The dust bin slides into a robot vacuum from behind. Owners should see how full it is, and it must hold 500 ml below its filter. Datum: robot's centre on the floor, y rearward, z up.

The body is round, radius 175, its belly at z 10. The bay's front wall is at y 80. Its sides are at x ±111 up to z 24 and ±113.6 above, so the lower walls serve as rails; behind y 113 the bay widens, above z 24 already behind y 110.4. From z 24 up its walls lean in by 0.5°, which puts the front wall at y 80.4 by the air outlet. The shell's skids are at z 72.45. Dirt enters at x ±33, z 24.5 to 38; air leaves at x 47 to 93, z 63.1 to 69. Both ports get a 3 mm foam gasket, 2.2 wide, to be squeezed to 2.2. A filter frame rests at z 55. The lid turns on 2 mm pins at y 87.6, z 70.1. Its catch, 4 wide, bites 0.5 mm into the rear wall at x 67, z 63.5 to 66.25. A release button, 44 wide, sits at y 160 on an 8 mm spring, with its underside at z 50 and 2.5 mm of travel. Its hook holds the bin in the shell, and its 4.6 mm stem runs down through the spring. 30,000 a year.

It has to be clear and survive being dropped, so it is polycarbonate, moulded in a polished tool with 2.6 mm walls.

The upper part is 112.9 mm to each side and the lower 110.6. The step between them lies on the rails, and the top, at z 72.3, stays 0.15 mm under the skids, so the bin can hardly tilt.

Inside, the plan is about 150 cm². With some 40 mm between floor and filter frame that makes 600 ml. Ribs up to z 55 carry the frame.

Button and spring must stay out of the dust, so they stand in a tower, open at top and bottom, with a ring at z 23 to 25.5 as the spring's seat and ribs that guide the button. A notch in the rear wall lets a finger in.

The ports have sunk seats that leave each gasket 2.2 mm. One slide forms both ports and, reaching through the outlet, the recess for the lid's catch; two more form the hinge pins' holes.

The model, in CadQuery:

```python
"""Bin."""

import math
import cadquery as cq

THIN = 1.8
DRAFT = 0.5
SHUT_OFF = 3  # draft on the edges of notches, where the halves of a mould shut on each other
BELLY = 10
SEAM = 24
BAY_HALF = 111
BAY_Y = 80
EAR_SLOPE = 0.567
PIN_D = 2


BIN_R, BIN_HALF, BIN_LOW_HALF, BIN_Y, BIN_TOP, BIN_WALL = 174.6, 112.9, 110.6, 81.3, 72.3, 2.6
BIN_UPPER, BIN_LOWER = (BIN_HALF, BIN_Y, 110.4), (BIN_LOW_HALF, BIN_Y, 113.9)  # half width, front, ear; the step between them lies on the rails
CREASE_AT, CREASE_R, CREASE_SLOPE = (0, -37), 159, 0.16
INLET, OUTLET = (-33, 33, 24.5, 38), (47, 93, 63.1, 69)  # x, x, z, z
LATCH_TOWER = [(-28.5, 146), (28.5, 146), (32, 180), (-32, 180)]
LATCH_AT, LATCH_RING, LATCH_Z, LATCH_TRAVEL, LATCH_HALF = (0, 160), (23, 25.5), 50, 2.5, 22
GASKET_T, GASKET_W, GASKET_SQUEEZE = 3, 2.2, 0.8
SEAL_GAP = 1.5
LID_T = 2.2
LID_CATCH_ANGLE = 23
LID_CATCH_W = 4
LID_CATCH_Z = (63.5, 66.25)
LID_CATCH_BITE = 0.5
LATCH_RIB_X = 14
LID_HINGE = (BIN_Y + BIN_WALL + SEAL_GAP + LID_T, BIN_TOP - LID_T)
FRAME_Z = 55


def lean(height, draft=DRAFT):
    return height * math.tan(math.radians(draft))


def rect(x0, x1, y0, y1):
    return cq.Wire.makePolygon([(x0, y0, 0), (x1, y0, 0), (x1, y1, 0), (x0, y1, 0)], close=True)


def drawn(outline, z0, z1, draft=DRAFT):
    """An outline, true to size at z0, drawn to z1; its walls lean in by the draft, or out if it is negative."""
    end = outline.offset2D(-lean(abs(z1 - z0), draft), "intersection")[0] if draft else outline
    wires = [outline.moved(cq.Location((0, 0, z0))), end.moved(cq.Location((0, 0, z1)))]
    return cq.Workplane(obj=cq.Solid.makeLoft(wires, True))


def cone(r, z0, z1, draft=DRAFT):
    """A disc about the origin, true to size at z0, drawn to z1 with a draft."""
    height = abs(z1 - z0)
    way = cq.Vector(0, 0, math.copysign(1, z1 - z0))
    return cq.Workplane(obj=cq.Solid.makeCone(r, r - lean(height, draft), height, cq.Vector(0, 0, z0), way))


def floor_rounded(room, r):
    """A room with an uneven floor, rounded where that meets its walls."""
    floors = room.faces().filter(lambda f: f.normalAt().z < -0.5).edges().vals()
    walls = room.faces().filter(lambda f: abs(f.normalAt().z) < 0.5).edges().vals()
    return room.newObject([edge for edge in floors if any(edge.isSame(w) for w in walls)]).fillet(r)


def turned(section, at=(0, 0)):
    """A section (r, z) revolved about an upright axis."""
    return (
        cq.Workplane("XZ")
        .polyline(section)
        .close()
        .revolve(360, (0, 0), (0, 1))
        .rotate((0, 0, 0), (0, 0, 1), 100)
        .translate((*at, 0))
    )


def bay_plan(half, front, ear, by, z):
    """The corners of the bay at height z, its walls moved out by an offset."""
    half, front, ear = half + by, front - by, ear - by * math.hypot(1, EAR_SLOPE)
    side = [
        (half, front, z),
        (half, ear + (half - BAY_HALF) * EAR_SLOPE, z),
        (200, ear + (200 - BAY_HALF) * EAR_SLOPE, z),
        (200, 200, z),
    ]
    return side + [(-x, y, z) for x, y, z in side[::-1]]


def bin_body(bay, by, z):
    """The bin's plan, grown by an offset, from the top down to z."""
    low, top = bay_plan(*bay, by - lean(BIN_TOP - z), z), bay_plan(*bay, by, BIN_TOP)
    walls = zip(low, low[1:] + low[:1], top[1:] + top[:1], top)
    faces = [cq.Face.makeFromWires(cq.Wire.makePolygon(points, close=True)) for points in (*walls, low, top)]
    sides = cq.Solid.makeSolid(cq.Shell.makeShell(faces))
    return cone(BIN_R + by, BIN_TOP, z).intersect(cq.Workplane(obj=sides))


def over_bin_floor(lift):
    z = BELLY + lift
    dish = turned([(0, z), (CREASE_R, z), (CREASE_R + 80, z + 80 * CREASE_SLOPE), (CREASE_R + 80, 90), (0, 90)], CREASE_AT)
    bevel = (
        cq.Workplane("YZ")
        .polyline([(BIN_Y - 2 + lift / 2, z + 5), (BIN_Y - 2, 90), (190, 90), (190, z - 5), (BIN_Y + 8 + lift / 2, z - 5)])
        .close()
        .extrude(140, both=True)
    )
    return dish.intersect(bevel)


def tower_plan(by=0):
    outline = cq.Wire.makePolygon([(x, y, 0) for x, y in LATCH_TOWER], close=True)
    outline = outline.fillet2D(4, outline.Vertices())
    return outline.offset2D(by, "intersection")[0] if by else outline


def shaft(z):
    """The latch's shaft, from its ring to z."""
    back = cone(BIN_R - BIN_WALL - 0.45, LATCH_RING[0], z, -DRAFT)
    return drawn(tower_plan(-THIN - 0.3), LATCH_RING[0], z, -DRAFT).intersect(back)


def seat_y(port):
    """The floor of a gasket's seat in the bin's front wall."""
    return BAY_Y + lean((port[2] + port[3]) / 2 - SEAM) + GASKET_T - GASKET_SQUEEZE


def bin_port(port):  # inlet or outlet, with its gasket's seat
    x0, x1, z0, z1 = port
    at, w, h = ((x0 + x1) / 2, (z0 + z1) / 2), x1 - x0, z1 - z0
    margin = 2 * (GASKET_W + 0.2)
    opening = cq.Workplane("XZ", origin=(0, BIN_Y + 3.5, 0)).center(*at).rect(w, h).extrude(BIN_Y + 3.5).edges("|Y").fillet(2)
    seat = cq.Workplane("XZ", origin=(0, seat_y(port), 0)).center(*at).rect(w + margin, h + margin).extrude(seat_y(port))
    return opening.union(seat)


def catch_recess(front=150):  # in line with the outlet
    x = (BIN_R - BIN_WALL) * math.sin(math.radians(LID_CATCH_ANGLE))
    reach = cq.Workplane(origin=(0, 0, FRAME_Z)).circle(BIN_R - BIN_WALL + LID_CATCH_BITE + 0.3).extrude(BIN_TOP - FRAME_Z)
    return (
        cq.Workplane("XZ", origin=(0, BIN_R, 0))
        .center(x, sum(LID_CATCH_Z) / 2)
        .rect(LID_CATCH_W + 3, LID_CATCH_Z[1] - LID_CATCH_Z[0])
        .extrude(BIN_R - front)
        .intersect(reach)
    )


def finger_notch():
    return drawn(rect(-16.5, 16.5, 168, 180), LATCH_Z - LATCH_TRAVEL, BIN_TOP + 1, -SHUT_OFF)


def make_bin():
    (ring_low, ring_top), tower = LATCH_RING, drawn(tower_plan(), BIN_TOP, 5, -DRAFT)
    dust_bin = bin_body(BIN_UPPER, 0, SEAM).union(bin_body(BIN_LOWER, 0, 5).intersect(over_bin_floor(0)))

    upper = bin_body(BIN_UPPER, -BIN_WALL, SEAM + BIN_WALL)
    lower = bin_body(BIN_LOWER, -BIN_WALL, 5).intersect(over_bin_floor(BIN_WALL))
    dust_bin = dust_bin.cut(upper.cut(tower)).cut(floor_rounded(lower.cut(tower), BIN_WALL / 2))

    # ribs carry the filter frame
    inner = bin_body(BIN_LOWER, -1, 5).intersect(over_bin_floor(1)).union(bin_body(BIN_UPPER, -1, SEAM + 1))
    ledges = (
        drawn(rect(106, 111, 95, 96.5), FRAME_Z, 5, -DRAFT)
        .union(drawn(rect(40, 41.5, 82, 87), FRAME_Z, 5, -DRAFT))
        .union(drawn(rect(-0.75, 0.75, 168, 173), FRAME_Z, 5, -DRAFT).rotate((0, 0, 0), (0, 0, 1), -27))
        .mirror("YZ", union=True)
    )
    dust_bin = dust_bin.union(ledges.intersect(inner))

    dust_bin = dust_bin.cut(shaft(BIN_TOP)).cut(shaft(5))

    # seat of the button's spring
    spring_seat = (
        cq.Workplane(origin=(*LATCH_AT, ring_low))
        .circle(7)
        .extrude(ring_top - ring_low)
        .union(drawn(rect(-0.75, 0.75, 147.5, 172.1), ring_low, ring_top, 0))
        .union(drawn(rect(-28.4, 28.4, LATCH_AT[1] - 0.75, LATCH_AT[1] + 0.75), ring_low, ring_top, 0))
    )
    dust_bin = dust_bin.union(spring_seat)

    # guides
    guides = drawn(rect(LATCH_HALF, LATCH_HALF + 2.3, 147, 157), ring_low, BIN_TOP).mirror("YZ", union=True)
    # bear the hook's load
    hook_ribs = drawn(rect(LATCH_RIB_X - 1.3, LATCH_RIB_X + 1.3, 147, 148.4), ring_low, BIN_TOP, 0).mirror("YZ", union=True)
    # guide the button from behind
    back_ribs = (
        cq.Workplane(origin=(0, 0, ring_low))
        .circle(BIN_R - 1.5)
        .circle(BIN_R - BIN_WALL - 0.65)
        .extrude(BIN_TOP - ring_low)
        .intersect(drawn(rect(LATCH_HALF - 2.6, LATCH_HALF + 0.4, 160, 180), ring_low, BIN_TOP, 0).mirror("YZ", union=True))
    )
    dust_bin = dust_bin.union(guides).union(hook_ribs).union(back_ribs)

    dust_bin = dust_bin.cut(cq.Workplane(origin=(*LATCH_AT, ring_low)).circle(4.9 / 2).extrude(ring_top - ring_low))
    dust_bin = dust_bin.cut(finger_notch()).cut(bin_port(INLET)).cut(bin_port(OUTLET)).cut(catch_recess())
    dust_bin = dust_bin.cut(cq.Workplane("YZ").center(*LID_HINGE).circle((PIN_D + 0.03) / 2).extrude(120, both=True))
    dimple = turned([(0, BELLY + 0.6), (1.2, BELLY + 0.6), (3.2, BELLY), (3.2, 5), (0, 5)], (0, 116))  # dimple of the gate
    return dust_bin.cut(dimple)


result = make_bin()
```
